Holds one propeller motor under the trailing edge of a toy aircraft's foam wing. Datum: the shaft's axis, and the trailing edge; forward is positive.
- Motor: can 7.0 mm across and 16 mm long, its shaft end at -3 mm. The leads leave at its forward end.
- Wing: a flat pad 15 mm wide, 0.8 mm above the axis, runs 14.5 mm forward. A round channel 8.8 mm across is sunk into it about the axis.
- The propeller pushes forward with 0.14 N. Torque reaches 1.5 mN m if it is blocked.
- The can gets hot, perhaps 60 K above air at 40 °C. Leave at least half its length open to the air.
- The motor goes in by hand, from behind, and must not rattle.
- 120,000 a year.

Foam can't grip a hot 7 mm can, so a small nylon moulding does it and spreads the load over the wing. PA6 takes 100 °C.

A ring only 5 mm long holds the can. Its bore is 7.2 mm and clears the can, so that three crush ribs alone grip. They just touch the can inside the collar, which can't give, and stand in to a 6.8 mm circle at the ring's front end, so the can is gripped and centred even if the bore strays by 0.05 mm. The motor goes in by hand: the ring's 0.75 mm wall gives by 0.1 mm under about 30 N at each rib, which at a friction of 0.25 takes 3 × 30 N × 0.25 = 23 N to push home, and about 40 N if the bore is 0.05 mm tighter. A bore of 6.95 mm would itself squeeze the 7.0 mm can, in dry PA6 (2.8 GPa) with about 4 MPa over 99 mm², and take 100 N, or 200 N if it were 0.05 mm tighter. A collar 10.5 mm across meets the trailing edge and sets the position.

Two flat rails, 14 mm over all, run forward from the collar and are glued to the pad. They stand 0.6 mm off the can, so 9.6 mm of it lies bare. Each ends in a lug that stops the can, so the thrust presses it home. The leads pass through the 4.6 mm gap between the lugs. The mould parts in the plane of the rails, and one slide forms the bore.

CAD program (build123d, mm):

```python
"""Motor holder."""

from functools import cache
from build123d import *

SKIN = 3
WALL = 0.7  # a quarter of it rounds the corner between collar and ring
MOTOR_D = 7
MOTOR_LENGTH = 16
MOTOR_DROP = 2.3
BORE_PLAY = 0.2  # the bore clears the can, and only the ribs grip it
COLLAR_D, COLLAR_LENGTH, CAN_PROUD = 10.5, 1.6, 1.4
RING_D = 8.7
RING_END = 5
CRUSH = 0.2
HOLDER_SPAN, RAIL_THICK, RAIL_GAP, LUG_GAP, LUG_LENGTH = 14, 0.9, 0.6, 4.6, 1.2


def turned_section(straight, curved=()):
    """Half a section about the y axis, from (y, radius) points: a polyline, closed by a spline if there is one."""
    with BuildSketch(Plane.YZ) as section:
        with BuildLine():
            Polyline([(y, -r) for y, r in straight], close=not curved)
            if curved:
                Spline([(y, -r) for y, r in [straight[-1], *curved, straight[0]]])
        make_face()
    return section.sketch


CAN_SEAT = MOTOR_LENGTH - CAN_PROUD


@cache
def make_motor_holder():
    """A collar and a short ring, with two rails that are glued under the wing and leave the can bare.

    The shaft's axis is y, forward, and z is up. y = 0 is the collar's rear face, 1.6 behind the trailing edge.
    """
    bore, r, crest = (MOTOR_D + BORE_PLAY) / 2, RING_D / 2, (MOTOR_D - CRUSH) / 2
    with BuildPart() as holder:
        revolve(turned_section([(0, 0), (0, COLLAR_D / 2 - 0.3), (0.3, COLLAR_D / 2), (COLLAR_LENGTH, COLLAR_D / 2), (COLLAR_LENGTH, r), (RING_END, r), (RING_END, 0)]), Axis.Y)
        fillet(holder.edges().filter_by(GeomType.CIRCLE).filter_by(lambda edge: abs(edge.radius - r) < 0.01).sort_by(Axis.Y)[0], WALL / 4)
        # The rails stand off the can and end in lugs, on which the thrust presses it
        with BuildSketch(Plane.XY.offset(MOTOR_DROP - SKIN / 2)) as rails:
            with Locations((0, COLLAR_LENGTH)):
                Rectangle(HOLDER_SPAN, CAN_SEAT + LUG_LENGTH - COLLAR_LENGTH, align=(Align.CENTER, Align.MIN))
            chamfer(rails.vertices().group_by(Axis.Y)[-1], LUG_LENGTH)
            with Locations((0, RING_END)):
                Rectangle(MOTOR_D + 2 * RAIL_GAP, CAN_SEAT - RING_END, align=(Align.CENTER, Align.MIN), mode=Mode.SUBTRACT)
            with Locations((0, CAN_SEAT)):
                Rectangle(LUG_GAP, 2 * LUG_LENGTH, mode=Mode.SUBTRACT)
        extrude(amount=-RAIL_THICK)
        revolve(turned_section([(0, 0), (0, bore + 0.4), (0.5, bore), (RING_END, bore), (RING_END, 0)]), Axis.Y, mode=Mode.SUBTRACT)
        # Three crush ribs centre the can and hold it, whichever way the bore strays. They rise towards the ring's front end, where it can give
        for y, height in ((0.6, bore + 0.05), (1.4, MOTOR_D / 2), (RING_END, crest)):
            with BuildSketch(Plane.XZ.offset(-y)):
                with Locations((0, height + 0.3)):
                    Circle(0.3)
        rib = loft(ruled=True, mode=Mode.PRIVATE)
        add([Rot(0, turn, 0) * rib for turn in (0, 120, 240)])
    return holder.part


result = make_motor_holder()
```
